This part holds a 40 mm shaft's ball bearing insert on a machine frame. Datum: shaft axis and ball plane.

- Frame: flat, 49.2 mm below the axis; two M14 bolts in 17 x 21 mm slots at 137 mm centres.
- Insert: 80 mm sphere, 21 mm wide. Its 52 mm inner ring, ends chamfered 1.5 mm, reaches 30.2 mm forward and 19 mm back. It must swivel 1.5 degrees and be replaceable from the rear with the housing bolted down.
- A 2 mm pin stands 1.45 mm out of the sphere, 6 mm behind the ball plane and 10 degrees above horizontal on the right. The housing must stop it if the insert creeps round.
- Grease: a 2 mm wide groove round the insert, 6.2 mm forward, fed from a 1/4-28 taper nipple on top.
- Radial set screws, 18 to 26 mm forward, need key access.

Loads: 16 kN down, 16 kN sideways, 10 kN up, 2 kN axial. Room: 205 mm long, 110 mm high. Outdoors, dusty. 50,000 a year.

The insert has to enter a closed spherical seat, so I cut two 25 mm slots from the rear to the middle of the seat. The 21 mm ring goes in crosswise and swings upright. The slots lie at the sides, away from the downward load and the grease entry, and their walls stop the pin. They are cored to 86 mm so that the pin clears the floor. The 78.5 mm rear throat passes the inner ring's corner, 38.9 mm from the centre.

The arch and its solid feet are grey iron, sand cast and parted in the ball plane, with 1.2 degrees of draft. A 20 mm web under the ring stands on the frame, so 16 kN goes down in compression and doesn't bend the 7.8 mm floor. Soles and web are milled together and the seat is bored from the rear. The arch is 34 mm wide, which leaves the set screws in the open. The nipple's hole breaks only into the seat's grease groove. Sideways load on the slotted cheeks needs a proof test.

CAD program (build123d, mm):

```python
"""Housing: x along the base, y along the shaft, with the ball plane on y = 0 and the front toward -y.
The soles lie on z = 0, so the shaft axis is at z = AXIS_H."""

from functools import cache
from math import sqrt
from build123d import *

AXIS_H = 49.2  # ISO 3228, UCP 208
BASE_L, BASE_W = 184, 54
BOLT_SPAN, SLOT_L, SLOT_W = 137, 21, 17  # ISO 3228, for M14 bolts
DRAFT = 1.2
FOOT_L, FOOT_H, FOOT_CORNER, FOOT_EDGE = 53, 14.5, 4, 1.3
PAD_H, PAD_FRONT, PAD_REAR = 18, 18.5, 15
PAD_CORNER_X, PAD_SLANT, PAD_ARC_X = 76, 2.5, 75  # the pad runs out to the front corner, and curves away from the rear one
BLEND = 1.5
LABELS, LABEL_H, LABEL_Z, LABEL_DEPTH = {-1: 32, 1: 26}, 9, 7, 1  # length of the sunk panel on the left and right foot
ARCH_R, ARCH_W, ARCH_CROWN, ARCH_EDGE, ARCH_ROOT = 50, 34, 1, 2, 1.6
FLANK_ANGLE = 2  # the flanks spread toward the feet
BELLY_R, BELLY_EDGE, SCALLOP_R, SCALLOP_X = 47.8, 1, 16, 26
WEB_W, WEB_ROOT = 20, 2  # the web ties the feet together and stands on the frame with them
RECESS_D, RECESS_Y, RECESS_CORNER, RECESS_FLARE, RECESS_TAPER = 85.6, 12, 1, 0.6, 0.2
REAR_RECESS_D = 81
OUTER_D = 80  # the sphere of a UC 208 insert (ISO 9628)
SEAT_D = OUTER_D - 0.01  # K7: its light grip holds the alignment; inserts are picked for their swivel torque
THROAT_D, THROAT_CHAMFER = 77.4, 0.5
REAR_THROAT_D = 78.5  # passes the inner ring's long end crosswise, and the seat's boring bar
LOAD_SLOT_D, LOAD_SLOT_W, LOAD_SLOT_Y, CORED_CORNER = 86, 25, -0.5, 3  # loading slots from the rear to the middle of the seat, clear of the stop pin as cast
GREASE_Y = 6.2  # plane of nipple, grooves and feed hole, ahead of the balls
SEAT_GROOVE_D, SEAT_GROOVE_W = 81, 2.5
NIPPLE_Z = AXIS_H + ARCH_R  # its taper thread seals, and the hexagon stands clear of the crown
TAP_DEPTH, TAP_DRILL, DRILL_DEPTH, DRILL_TIP = 6.5, 5.5, 9, 1  # the nipple's hole opens only into the seat's groove
NIPPLE_THREAD = 6.35
SOLE_STOCK = 2.5
AXIS = Location((0, 0, AXIS_H), (90, 0, 0))
FOOT_X = (BASE_L - FOOT_L) / 2


def drafted(x, length, z0, z1, width):
    """A block that tapers from the parting plane, y = 0, to both faces."""
    with BuildPart(mode=Mode.PRIVATE) as block:
        with BuildSketch(Plane.XZ):
            with Locations((x, (z0 + z1) / 2)):
                Rectangle(length, z1 - z0)
        extrude(amount=width / 2, both=True, taper=DRAFT)
    return block.part


def nearest(builder, *point):
    return builder.edges().sort_by_distance(point)[0]


def cast_foot():
    """The right foot with its raised bolt pad."""
    end, side = BASE_L / 2 + 4, BASE_W / 2 + 3
    with BuildPart(mode=Mode.PRIVATE) as ledges:
        with BuildSketch() as plan:
            Polygon((0, -side), (PAD_CORNER_X + PAD_SLANT, -side), (PAD_CORNER_X, -PAD_FRONT),
                    (ARCH_R + 7, -PAD_FRONT), (ARCH_R - 10, -RECESS_Y), (0, -RECESS_Y), align=None)
            fillet([v for v in plan.vertices() if -side < v.Y and v.X > 0], 2 * BLEND)
            with BuildLine():
                Polyline((PAD_ARC_X, PAD_REAR), (0, PAD_REAR), (0, side), (end, side), (end, 0))
                TangentArc((PAD_ARC_X, PAD_REAR), (end, 0), tangent=(1, 0))
            make_face()
        extrude(amount=PAD_H + 1)
        add(drafted(FOOT_X, 2 * FOOT_L, -SOLE_STOCK, FOOT_H, 2 * BASE_W), mode=Mode.SUBTRACT)
    with BuildPart(mode=Mode.PRIVATE) as foot:
        add(drafted(FOOT_X, FOOT_L, -SOLE_STOCK, PAD_H, BASE_W))
        fillet([e for e in foot.edges().filter_by(Axis.Z) if abs(e.center().Y) > PAD_REAR], FOOT_CORNER)
        add(ledges.part, mode=Mode.SUBTRACT)
        for z in (FOOT_H, PAD_H):
            fillet([nearest(foot, BOLT_SPAN / 2 - 10, y, z) for y in (-PAD_FRONT, PAD_REAR)], BLEND)
        fillet([nearest(foot, FOOT_X, y, FOOT_H) for y in (-BASE_W / 2, BASE_W / 2)], FOOT_EDGE)
    return foot.part


def cast_arch():
    """The crowned arch on straight, spreading flanks; its belly hangs between two scallops, on both sides of the web."""
    edge = ARCH_R - ARCH_CROWN
    scallop_z = AXIS_H - sqrt((BELLY_R + SCALLOP_R) ** 2 - SCALLOP_X ** 2)
    with BuildPart(mode=Mode.PRIVATE) as relief:
        with BuildSketch(Plane.XZ.offset(ARCH_W / 2)):
            Polygon((0, AXIS_H), (-SCALLOP_X, scallop_z), (SCALLOP_X, scallop_z), align=None)
            with Locations((-SCALLOP_X, scallop_z), (SCALLOP_X, scallop_z)):
                Circle(SCALLOP_R)
            with Locations((0, AXIS_H)):
                Circle(BELLY_R, mode=Mode.SUBTRACT)
        extrude(amount=-(ARCH_W - WEB_W) / 2)
        draft(relief.faces().filter_by(GeomType.CYLINDER), Plane.XZ.offset(ARCH_W / 2), -DRAFT)
        fillet(relief.faces().sort_by(Axis.Y)[-1].edges().filter_by(GeomType.LINE, reverse=True), WEB_ROOT)
        mirror(about=Plane.XZ)
    with BuildPart(mode=Mode.PRIVATE) as arch:
        with BuildSketch(Location((0, 0, AXIS_H), (0, -FLANK_ANGLE, 0))) as section:
            with BuildLine():
                Polyline((edge, ARCH_W / 2), (0, ARCH_W / 2), (0, 0), (ARCH_R, 0))
                TangentArc((ARCH_R, 0), (edge, ARCH_W / 2), tangent=Vector(0, 1).rotate(Axis.Z, DRAFT))
            make_face()
            fillet(section.vertices().sort_by_distance((edge, ARCH_W / 2))[0], ARCH_EDGE)
            mirror(about=Plane.XZ)
        revolve(axis=Axis((0, 0, AXIS_H), (0, -1, 0)), revolution_arc=180 - 2 * FLANK_ANGLE)
        extrude(arch.faces().sort_by(Axis.Z)[:2], amount=AXIS_H + 2 * SOLE_STOCK)
        Box(ARCH_R, ARCH_W, 2 * AXIS_H)
        add(drafted(0, BASE_L, -SOLE_STOCK, BASE_L, BASE_W), mode=Mode.INTERSECT)
        add(relief.part, mode=Mode.SUBTRACT)
        fillet([nearest(arch, 0, y, AXIS_H - BELLY_R) for y in (-ARCH_W / 2, ARCH_W / 2)], BELLY_EDGE)
    return arch.part


@cache
def cast_body():
    """The housing as its pattern forms it, with stock under the soles."""
    foot, arch = cast_foot(), cast_arch()
    with BuildPart(mode=Mode.PRIVATE) as body:
        add(foot)
        mirror(about=Plane.YZ)
        add(arch)
        fillet([e for e in body.edges(Select.NEW) if e.center().Z > 0], ARCH_ROOT)
        with BuildSketch(Plane.XZ.offset(BASE_W / 2)):
            for side, length in LABELS.items():
                with Locations((side * FOOT_X, LABEL_Z)):
                    RectangleRounded(length, LABEL_H, BLEND)
        extrude(amount=-LABEL_DEPTH, taper=30, mode=Mode.SUBTRACT)
    return body.part


def bore_room(bore):
    """What the main core leaves free: both recesses, the bore and the two loading slots."""
    with BuildPart(mode=Mode.PRIVATE) as slots:
        with BuildSketch(Plane.XZ.offset(-ARCH_W / 2)) as outline:
            with Locations((0, AXIS_H)):
                Circle(LOAD_SLOT_D / 2)
                Rectangle(2 * LOAD_SLOT_D, LOAD_SLOT_W, mode=Mode.INTERSECT)
            fillet(outline.vertices(), CORED_CORNER + 1)
        extrude(amount=ARCH_W / 2 - LOAD_SLOT_Y)
        draft(slots.faces().sort_by(Axis.Y)[1:-1], Plane.XZ.offset(-ARCH_W / 2), DRAFT)
        fillet(slots.edges().group_by(Axis.Y)[0], CORED_CORNER)
    with BuildPart(mode=Mode.PRIVATE) as room:
        with BuildSketch(Plane.XY.offset(AXIS_H)) as section:
            for way, r in ((-1, RECESS_D / 2), (1, REAR_RECESS_D / 2)):
                floor, face = way * RECESS_Y, way * ARCH_W / 2
                Polygon(*[(0, 0), (bore / 2, 0), (bore / 2, floor), (r - RECESS_TAPER, floor), (r, face - way * RECESS_FLARE),
                          (r + RECESS_FLARE, face), (0, face)][::way], align=None)
                fillet(section.vertices().sort_by_distance((r, floor))[0], RECESS_CORNER)
        revolve(axis=Axis((0, 0, AXIS_H), (0, 1, 0)))
        add(slots.part)
    return room.part


def bolt_slot(reach):
    """The right foot's cored slot, which runs on by reach at both ends."""
    with BuildPart(mode=Mode.PRIVATE) as slot:
        with BuildSketch(Plane.XY.offset(-SOLE_STOCK - reach)):
            with Locations((BOLT_SPAN / 2, 0)):
                SlotOverall(SLOT_L, SLOT_W)
        extrude(amount=SOLE_STOCK + PAD_H + 2 * reach)
    return slot.part


with BuildPart() as housing:
    add(cast_body())
    add(bore_room(THROAT_D), mode=Mode.SUBTRACT)
    slot = bolt_slot(1)
    add([slot, slot.mirror(Plane.YZ)], mode=Mode.SUBTRACT)
    split(bisect_by=Plane.XY)
    with Locations(AXIS):
        Sphere(SEAT_D / 2, mode=Mode.SUBTRACT)
        Cylinder(REAR_THROAT_D / 2, ARCH_W / 2, align=(Align.CENTER, Align.CENTER, Align.MAX), mode=Mode.SUBTRACT)
        with Locations((0, 0, GREASE_Y)):
            Cylinder(SEAT_GROOVE_D / 2, SEAT_GROOVE_W, mode=Mode.SUBTRACT)
        with Locations((0, 0, RECESS_Y - THROAT_CHAMFER / 2)):
            Cone(THROAT_D / 2, THROAT_D / 2 + THROAT_CHAMFER, THROAT_CHAMFER, mode=Mode.SUBTRACT)
    with Locations((0, -GREASE_Y, NIPPLE_Z)):
        Hole(NIPPLE_THREAD / 2, depth=TAP_DEPTH)
    with Locations((0, -GREASE_Y, NIPPLE_Z - DRILL_DEPTH)):
        Cylinder(TAP_DRILL / 2, DRILL_DEPTH, align=(Align.CENTER, Align.CENTER, Align.MIN), mode=Mode.SUBTRACT)
        Cone(0, TAP_DRILL / 2, DRILL_TIP, align=(Align.CENTER, Align.CENTER, Align.MAX), mode=Mode.SUBTRACT)

result = housing.part
```
